This arm reaches from a lift carriage to a microplate gripper. In mm: x from the tower's axis, y sideways, z above the arm's underside.

- Carriage tongue: x=58–92, y=-13 to 12.5, z=2–69; M3 at x=78, z=6.5/64.5.
- Gripper body beneath: M2 at x=261/287, y=±10. A 9 x 10 crosshead foot passes the floor, centred on x=272.1 open, 262.6 shut; the arm stops it.
- Tip: 6 mm guide rod at z=20; 27 N spring against x=282, z=45.
- Actuator bracket on z=10: M3 at x=187, y=±6.5.
- Feeler, 20 x 18 x 17, at x=213, y=-5.7 to 12.3, from z=5, stopped after rising 0.9; 4 mm stem below, on y=0. Its switch: M2 at x=202.25/211.75, z=30.5, back on y=7.
- Side cover, 71 high, on y=-13: M3 at x=173/268, z=6.5/64.5.

Landing on a hand, everything together must press under 20 N; the other parts and a plate weigh 12 N. 400 yearly.

Weight decides this part. A solid bar of its size would weigh 232 x 28 x 71 x 2.7e-6 = 1.25 kg, or 12 N, and bring the load on a hand to 24 N. Hollowed from the cover's side it weighs about 4 N, and the total is 16 N. It is milled from aluminium 6061-T6 and painted outside. The inside of the root, the slot, the bores and the threads are masked: a coat of 0.05 mm would already fill the gap above and below the tongue.

- Back 2.5 mm, top and bottom 10 mm: the thick edges take the threads for cover and gripper. At the root they thin to 2 mm, so the tongue fits between them.
- Floor slot, 18.5 x 10.3 mm: it guides the crosshead's foot with 0.15 mm a side, and its ends stop the 9.5 mm travel.
- Tip, 8 mm: long enough for the rod's reamed seat and a locking screw across it, and the spring pushes on its inside.
- Switch pad: its lower edge, at z = 22.9, stops the feeler after 0.9 mm, which protects the switch.

The model, in build123d:

```python
"""Arm. Hollowed from the side that the cover shuts."""

from math import sqrt
from build123d import *

REACH = 274  # from the tower's axis to the middle of the gripper
SLIP = 0.02
ARM_X, TIP_X, ARM_W, ARM_H, COVER_T, BACK_T, ARM_RAIL, TIP_T, SKIN, ARM_R = 58, 292, 30, 71, 2, 2.5, 10, 8, 2, 1.5
FACE_Y, BACK_Y, NOSE_X = COVER_T - ARM_W / 2, ARM_W / 2 - BACK_T, TIP_X - COVER_T
COVER_XS, SCREW_ZS = (78, 173, 268), (6.5, ARM_H - 6.5)
TONGUE_X = 92
JAW_TRAVEL = 5.5
LINK = 22
SPREAD = 21.2
JAW_PIN_X = 4
KNEE_X, KNEE_SHUT = (JAW_PIN_X - sqrt(LINK**2 - spread**2) for spread in (SPREAD, SPREAD - JAW_TRAVEL))
GRIP_TRAVEL = KNEE_X - KNEE_SHUT
PALM_XY = [(x, y) for x in (-13, 13) for y in (-10, 10)]
CROSS_FOOT = (9, 10)
CROSS_R = 2.5
ROD_D = 6
ROD_Z = 20
FOOT_PLAY = 0.3
BRACKET = (6, 24, 47)
BRACKET_X = 184
BRACKET_YS = (-6.5, 6.5)
WHEEL_X = 213
STEM_D = 4
WELL_X = (197, 229)
WELL_Z = 5
FEELER = (20, 18, 17)
FEEL = 0.9
SWITCH = (20, 6.4, 10)
SWITCH_PITCH = 9.5
BUTTON = 1.5
BUTTON_X = 6
SWITCH_X, SWITCH_Y, SWITCH_Z, FEELER_STOP = WHEEL_X - BUTTON_X, 7, WELL_Z + FEELER[2] + BUTTON, WELL_Z + FEELER[2] + FEEL
PITCH, CLEAR = {2: 0.4, 2.5: 0.45, 3: 0.5, 4: 0.7, 5: 0.8}, {2: 2.4, 2.5: 2.9, 3: 3.4, 4: 4.5}
SINK = {2: 4.4, 3: 6.3, 4: 9.4}
X, Y, Z = Vector(1, 0, 0), Vector(0, 1, 0), Vector(0, 0, 1)
SINKS = (Align.CENTER, Align.CENTER, Align.MAX)


def level(points, z):
    return [(x, y, z) for x, y in points]


def spots(points, out, frame=Location()):
    """A place at each point, its z along out."""
    return [frame * Plane(p, z_dir=out).location for p in points]


def drill(points, out, d, depth):
    with Locations(*spots(points, out)):
        Cylinder(d / 2, depth, align=SINKS, mode=Mode.SUBTRACT)


def tap(points, out, d, depth):
    """Blind threads, with the core hole two pitches deeper."""
    drill(points, out, d, depth)
    drill(points, out, d - PITCH[d], depth + 2 * PITCH[d])


def sink(points, out, d, depth):
    """Clearance holes, countersunk for ISO 7046 heads."""
    drill(points, out, CLEAR[d], depth)
    with Locations(*spots(points, out)):
        Cone(d / 2, SINK[d] / 2, (SINK[d] - d) / 2, align=SINKS, mode=Mode.SUBTRACT)


def block(xs, ys, zs, mode=Mode.ADD):
    with Locations((xs[0], ys[0], zs[0])):
        Box(xs[1] - xs[0], ys[1] - ys[0], zs[1] - zs[0], align=Align.MIN, mode=mode)


def either_side(size):
    return (-size / 2, size / 2)


COVER_HOLES = [Vector(x, FACE_Y, z) for x in COVER_XS for z in SCREW_ZS]
ROOT_HOLES = [Vector(COVER_XS[0], ARM_W / 2, z) for z in SCREW_ZS]
BRACKET_XY = [(BRACKET_X + BRACKET[0] / 2, y) for y in BRACKET_YS]
SWITCH_HOLES = [Vector(SWITCH_X + x, SWITCH_Y, SWITCH_Z + 7) for x in either_side(SWITCH_PITCH)]
ROD_LOCK = Vector(NOSE_X - TIP_T / 2, FACE_Y, ROD_Z)

end, roof, step = NOSE_X - TIP_T, ARM_H - ARM_RAIL, TONGUE_X + 4
with BuildPart() as arm:
    block((ARM_X, NOSE_X), (FACE_Y, ARM_W / 2), (0, ARM_H))
    chamfer(arm.edges().filter_by(Axis.Z).group_by(Axis.X)[-1].sort_by(Axis.Y)[0], 1.5)
    fillet(arm.edges().filter_by(Axis.X).group_by(Axis.Y)[-1], ARM_R)
    with BuildSketch(Plane.XZ.offset(-BACK_Y)) as room:
        Polygon((ARM_X - 20, SKIN - 0.05), (step, SKIN - 0.05), (step, ARM_RAIL), (WELL_X[0], ARM_RAIL), (WELL_X[0], WELL_Z), (WELL_X[1], WELL_Z), (WELL_X[1], ARM_RAIL),
                (end, ARM_RAIL), (end, roof), (step, roof), (step, ARM_H - SKIN + 0.05), (ARM_X - 20, ARM_H - SKIN + 0.05), align=None)
        fillet(room.vertices().filter_by(lambda v: v.X == end or v.Y < ARM_RAIL or v.Y > roof), 4.5)
        with Locations((SWITCH_X, FEELER_STOP)):
            Rectangle(SWITCH[0], SWITCH[2] + BUTTON - FEEL, align=(Align.CENTER, Align.MIN), mode=Mode.SUBTRACT)
    extrude(amount=ARM_W, mode=Mode.SUBTRACT)
    block((SWITCH_X - 11, SWITCH_X + 11), (FACE_Y, SWITCH_Y), (SWITCH_Z - 1, SWITCH_Z + 11), Mode.SUBTRACT)  # the switch's pad stops the feeler before the switch bottoms
    with BuildSketch():  # the crosshead's foot runs here, and stops at both ends
        with Locations((REACH + (KNEE_X + KNEE_SHUT) / 2, 0)):
            RectangleRounded(CROSS_FOOT[0] + GRIP_TRAVEL, CROSS_FOOT[1] + FOOT_PLAY, CROSS_R - 0.2)
    extrude(amount=ARM_RAIL + 1, mode=Mode.SUBTRACT)
    tap(COVER_HOLES[2:], -Y, 3, 5)
    tap(SWITCH_HOLES, -Y, 2, 4.5)
    drill(ROOT_HOLES, Y, CLEAR[3], BACK_T)
    tap([(REACH + x, y, 0) for x, y in PALM_XY], -Z, 2, 4.5)
    sink(level(BRACKET_XY, 0), -Z, 3, ARM_RAIL)
    drill([(WHEEL_X, 0, 0)], -Z, STEM_D + 0.05, WELL_Z)
    drill([(NOSE_X, 0, ROD_Z)], X, ROD_D + SLIP, TIP_T)
    drill([ROD_LOCK], -Y, 3, -FACE_Y)

result = arm.part
```
